A lock's M8 bolt has a hidden hammer head that must be turned a quarter turn by hand, and this piece on the bolt's tip does the turning and shows by touch which way the head lies. It holds a bought steel bush, closed at the top. The bush has a knurled body 12 mm in diameter and 8 high, with a groove and a 2 mm chamfer at its closed end. Below the body a 10 mm collar stands down 2 mm onto a jam nut, which must tighten against that collar alone. Users may force the turn with 4 N m. From the nut's top there are 18 mm of height and a 50 mm circle to turn in. It is used in damp tents and made 30,000 times a year.

Two straight wings, set parallel to the hammer head, let a hand read the head's position. They span 38.5 mm and are 9 wide and 8.2 high. Two fingers 17 mm out push with about 118 N each for 4 N m, which bends the wing roots with roughly 11 MPa, low for ABS.

The handle is moulded round the bush. The groove and chamfer leave 4 mm of knurl, and 4 N m shears the plastic there with 4.4 MPa. A 16 mm hub leaves 2 mm round the bush, and a dome 1.5 high leaves 1.7 over the middle of its closed end, thinning to 1.1 at that end's rim, where the chamfer begins.

A 0.7 lip surrounds the bush's mouth. It ends 1.3 mm above the nut, so the nut jams on steel only.

Each wing has a pocket 6 mm deep from below, which keeps the section thin and avoids sink marks on top. The outside walls have 1.5° of draft.

The part in FreeCAD (millimetres):

```python
"""Top handle. z = 0 is the underside of the bush's knurled body, 2 mm above the nut's top; +z points away from the nut."""

import math
import FreeCAD as App
import Part
from FreeCAD import Vector

DRAFT = 1
GRIP_DRAFT = 1.5
CORE_R = 0.7
FLOOR_R = 0.5
HANDLE_SPAN, HANDLE_W, HANDLE_H, HANDLE_HUB = 38.5, 9, 8.2, 16
HANDLE_CORNER_R, HANDLE_BLEND, HANDLE_EDGE_R = 2.5, 1.5, 1.2
DOME_D, DOME_H = 13, 1.5  # roofs the insert's closed end
LIP_D, LIP_H = 15.4, 0.7
POCKET_X, POCKET_L, POCKET_W = 12.5, 7.4, 4.4
POCKET_DEPTH = 6
TOP_LAND = 3
GROOVE_W = 2
GROOVE_DEPTH = 0.7
HANDLE_INSERT_D = 12
HANDLE_INSERT_L = 10
TOP_CHAMFER = 2
COLLAR_L = 2


def ring(outer, inner, height, z):
    base = Vector(0, 0, z)
    return Part.makeCylinder(outer, height, base).cut(Part.makeCylinder(inner, height, base))


def handle_blank():
    length = HANDLE_INSERT_L - COLLAR_L
    radius = HANDLE_INSERT_D / 2
    groove = ring(radius, radius - GROOVE_DEPTH, GROOVE_W, length - TOP_LAND - GROOVE_W)
    body = Part.makeCylinder(radius, length - TOP_CHAMFER)
    tip = Part.makeCone(
        radius, radius - TOP_CHAMFER, TOP_CHAMFER, Vector(0, 0, length - TOP_CHAMFER)
    )
    return body.fuse(tip).cut(groove)


def outline(arcs, z):
    """Closed wire through arcs (x, y, radius, start, end), with lines across the gaps."""
    points = []
    for cx, cy, radius, start, end in arcs:
        angles = [math.radians(a) for a in (start, (start + end) / 2, end)]
        points.append(
            [Vector(cx + radius * math.cos(a), cy + radius * math.sin(a), z) for a in angles]
        )
    edges = []
    for i, (p1, p2, p3) in enumerate(points):
        edges.append(Part.Arc(p1, p2, p3).toShape())
        following = points[(i + 1) % len(points)][0]
        if p3.distanceToPoint(following) > 1e-6:
            edges.append(Part.LineSegment(p3, following).toShape())
    return Part.Wire(edges)


def wing_plan(span, width, corner, hub, blend, z):
    """Two wings blended into a round hub."""
    x, y, r = span / 2, width / 2, hub / 2
    # where each blend meets the wing's side (bx, y) and the hub (at angle phi)
    bx = math.sqrt((r + blend) ** 2 - (y + blend) ** 2)
    phi = math.degrees(math.atan2(y + blend, bx))
    return outline(
        [
            (x - corner, y - corner, corner, 0, 90),
            (bx, y + blend, blend, 270, 180 + phi),
            (0, 0, r, phi, 180 - phi),
            (-bx, y + blend, blend, -phi, -90),
            (-x + corner, y - corner, corner, 90, 180),
            (-x + corner, -y + corner, corner, 180, 270),
            (-bx, -y - blend, blend, 90, phi),
            (0, 0, r, 180 + phi, 360 - phi),
            (bx, -y - blend, blend, 180 - phi, 90),
            (x - corner, -y + corner, corner, 270, 360),
        ],
        z,
    )


def pocket_plan(length, width, corner, z):
    x, y = length / 2 - corner, width / 2 - corner
    return outline(
        [
            (x, y, corner, 0, 90),
            (-x, y, corner, 90, 180),
            (-x, -y, corner, 180, 270),
            (x, -y, corner, 270, 360),
        ],
        z,
    )


def fillet_top(shape, z, radius):
    edges = [e for e in shape.Edges if all(abs(v.Z - z) < 1e-5 for v in e.Vertexes)]
    return shape.makeFillet(radius, edges)


inset = HANDLE_H * math.tan(math.radians(GRIP_DRAFT))
grip = Part.makeLoft(
    [
        wing_plan(HANDLE_SPAN, HANDLE_W, HANDLE_CORNER_R, HANDLE_HUB, HANDLE_BLEND, 0),
        wing_plan(
            HANDLE_SPAN - 2 * inset,
            HANDLE_W - 2 * inset,
            HANDLE_CORNER_R - inset,
            HANDLE_HUB - 2 * inset,
            HANDLE_BLEND + inset,
            HANDLE_H,
        ),
    ],
    True,
    True,
)
grip = fillet_top(grip, HANDLE_H, HANDLE_EDGE_R)

dome_r = ((DOME_D / 2) ** 2 + DOME_H**2) / (2 * DOME_H)
rim_angle = math.degrees(math.acos(DOME_D / 2 / dome_r))
dome = Part.makeSphere(
    dome_r, Vector(0, 0, HANDLE_H + DOME_H - dome_r), Vector(0, 0, 1), rim_angle, 90, 360
)

lip = ring(LIP_D / 2, HANDLE_INSERT_D / 2, LIP_H, -LIP_H)

inset = POCKET_DEPTH * math.tan(math.radians(DRAFT))
pocket = Part.makeLoft(
    [
        pocket_plan(POCKET_L, POCKET_W, CORE_R, 0),
        pocket_plan(POCKET_L - 2 * inset, POCKET_W - 2 * inset, CORE_R - inset, POCKET_DEPTH),
    ],
    True,
    True,
)
pocket = fillet_top(pocket, POCKET_DEPTH, FLOOR_R)

result = (
    grip.fuse(dome)
    .fuse(lip)
    .cut(pocket.translated(Vector(-POCKET_X, 0, 0)))
    .cut(pocket.translated(Vector(POCKET_X, 0, 0)))
    .cut(handle_blank())
    .removeSplitter()
)
Part.show(result)
```
